The finger grip that unlatches a network plug and draws it out.

- Datum (mm): x from the plug's tip, y from centre, z from the inserted body's underside.
- It's fixed to two steel tails, 0.4 thick, centred at y ±8.35, z 4 to 8, ending at x 78. They leave the housing centred at y ±8.85 and step in by x 72.6. Each has two 1.5 holes, at x 74 and 76.6, z 6.
- The housing ends at x 71.5. A cable boot follows, Ø11 narrowing to Ø9 at x 97, then a Ø6 cable, all centred at z 5.15.
- Neighbouring plugs are 19 apart. Nothing may rise above z 11.9 or pass x 132.
- It moves back 2 and takes 30 N from one finger.
- Indoor use, 0 to 70 °C, knocks from passing hands.
- 200,000 a year.

A grip that gets knocked should bend and spring back, so it is hard TPU, moulded over the steel tails. The melt fills their holes: 15 N on four shear faces of 1.77 mm² is 2.1 MPa a leg.

Two legs, each 2 wide, pass the boot with an opening of about 14.5 against its 11. They start 0.5 behind the housing, 18.5 apart over the outside, which leaves 0.5 to the next plug. Behind the root they rise to a strap from z 9.6 to 11.2. There 15 / (2 × 1.6) is about 5 MPa of direct stress.

The legs join at x 107.5, past the boot, in a grip that ends at x 122. Its underside clears the cable by 1.45. A thumb panel sunk 1.1 leaves a rim to pull against, with its top at z 11.8. The upper outer edges are rounded by 0.45.

The model, in CadQuery:

```python
"""Pull tab."""

from math import cos, radians, tan
import cadquery as cq

HALF = 18.35 / 2
LENGTH = 71.5
TOP = 11.8
SIDE_DRAFT = 0.6
BLEND = 0.4
PLAY = 0.05  # by which the root's front face leans back, above and below
STRIP = 0.4
BEND_R = 0.4
ARM_Y = 9.05 - STRIP / 2  # middle of the strip
TAIL_END = 78
TAIL_Z = (4, 8)
TAIL_Y, TAIL_ANGLE = ARM_Y - 0.5, 25  # the tail steps in, to the middle of the tab's leg
HOLE_D, HOLES = 1.5, [(74, 6), (76.6, 6)]  # these key the tab
TAB_X, ROOT_END, KNEE_X, GRIP_X, TAB_END = LENGTH + 0.5, 79, 85.5, 107.5, 122
ROOT_Z, HEEL, STRAP_Z, PANEL_Z, RIM_Z = (3.3, 9), (80.5, 8), (9.6, 11.2), 10.7, TOP
ROOT_HALF, GRIP_HALF, LEG_W, RIM_RISE, GRIP_R, OPENING_R, TAB_EDGE = 9.25, 9.1, 2, 5, 4.5, 3.5, 0.45  # ganged ports are 19 apart
PANEL_END, PANEL_HALF, PANEL_R, PANEL_SLOPE = 120, 7.2, 2.5, 20
OUTSIDE = 2 * HALF
TAIL_MID_Z = sum(TAIL_Z) / 2
TAB_UNDERSIDE = [(ROOT_END, ROOT_Z[0]), HEEL, (KNEE_X, STRAP_Z[0]), (TAB_END + 1, STRAP_Z[0])]


def make_tail():
    """One steel tail, from the housing's end to its tip in the tab's leg."""
    bend_x = LENGTH + (ARM_Y - TAIL_Y) / tan(radians(TAIL_ANGLE))
    miter = STRIP / 2 * tan(radians(TAIL_ANGLE / 2))
    rise = STRIP / 2 / cos(radians(TAIL_ANGLE))
    inner = (bend_x + miter, TAIL_Y + STRIP / 2)
    outer = (bend_x - miter, TAIL_Y - STRIP / 2)
    outline = [(LENGTH, ARM_Y + rise), inner, (TAIL_END, TAIL_Y + STRIP / 2),
               (TAIL_END, TAIL_Y - STRIP / 2), outer, (LENGTH, ARM_Y - rise)]
    holes = cq.Workplane("XZ").pushPoints(HOLES).circle(HOLE_D / 2).extrude(OUTSIDE, both=True)
    return (
        cq.Workplane("XY", origin=(0, 0, TAIL_Z[0]))
        .polyline(outline).close()
        .extrude(TAIL_Z[1] - TAIL_Z[0])
        .edges(cq.selectors.NearestToPointSelector((*inner, TAIL_MID_Z))).fillet(BEND_R)
        .edges(cq.selectors.NearestToPointSelector((*outer, TAIL_MID_Z))).fillet(BEND_R + STRIP)
        .cut(holes)
    )


def tab_body():
    """The tab's outside."""
    half = [(TAB_END, GRIP_HALF), (KNEE_X, ROOT_HALF), (LENGTH, ROOT_HALF), (LENGTH, ROOT_HALF - LEG_W), (GRIP_X, GRIP_HALF - LEG_W)]
    plan = (
        cq.Sketch()
        .polygon([*half, *[(x, -y) for x, y in half[::-1]], half[0]])
        .vertices(">>X[-2]").fillet(OPENING_R)
        .reset()
        .vertices(">X").fillet(GRIP_R)
        .reset()
    )
    side = (
        cq.Workplane("XZ")
        .polyline([(TAB_X + PLAY, ROOT_Z[0]), *TAB_UNDERSIDE, (TAB_END + 1, RIM_Z), (GRIP_X + RIM_RISE, RIM_Z), (GRIP_X, STRAP_Z[1]), (KNEE_X, STRAP_Z[1]),
                   (TAB_X + PLAY, ROOT_Z[1]), (TAB_X, TAIL_Z[1])])
        .close()
        .extrude(OUTSIDE, both=True)
    )
    # thumb panel
    panel = (
        cq.Workplane(cq.Plane(origin=((KNEE_X + PANEL_END) / 2, 0, RIM_Z), xDir=(1, 0, 0), normal=(0, 0, -1)))
        .placeSketch(cq.Sketch().rect(PANEL_END - KNEE_X, 2 * PANEL_HALF).vertices().fillet(PANEL_R).reset())
        .extrude(RIM_Z - PANEL_Z, taper=PANEL_SLOPE)
        .faces("<Z").edges().fillet(BLEND)
    )
    body = (
        cq.Workplane("XY", origin=(0, 0, TAIL_Z[1]))
        .placeSketch(plan)
        .extrude(TOP - TAIL_Z[0], taper=SIDE_DRAFT)
        .mirror("XY", (0, 0, TAIL_Z[1]), union=True)
        .intersect(side)
        .cut(panel)
    )
    top = body.faces().filter(lambda f: f.normalAt().z > 0.95 and abs(f.Center().z - PANEL_Z) > 0.01).edges().vals()
    flanks = body.faces().filter(lambda f: abs(f.normalAt().z) < 0.1 and f.Center().x > TAB_X + 1).edges().vals()
    rim = [e for e in top if any(e.isSame(other) for other in flanks)]
    return body.newObject(rim).fillet(TAB_EDGE)


tail = make_tail()

# the origin is the middle of the tab's root
result = (
    tab_body()
    .cut(tail)
    .cut(tail.mirror("XZ"))
    .translate((-TAB_X, 0, -TAIL_MID_Z))
)
```
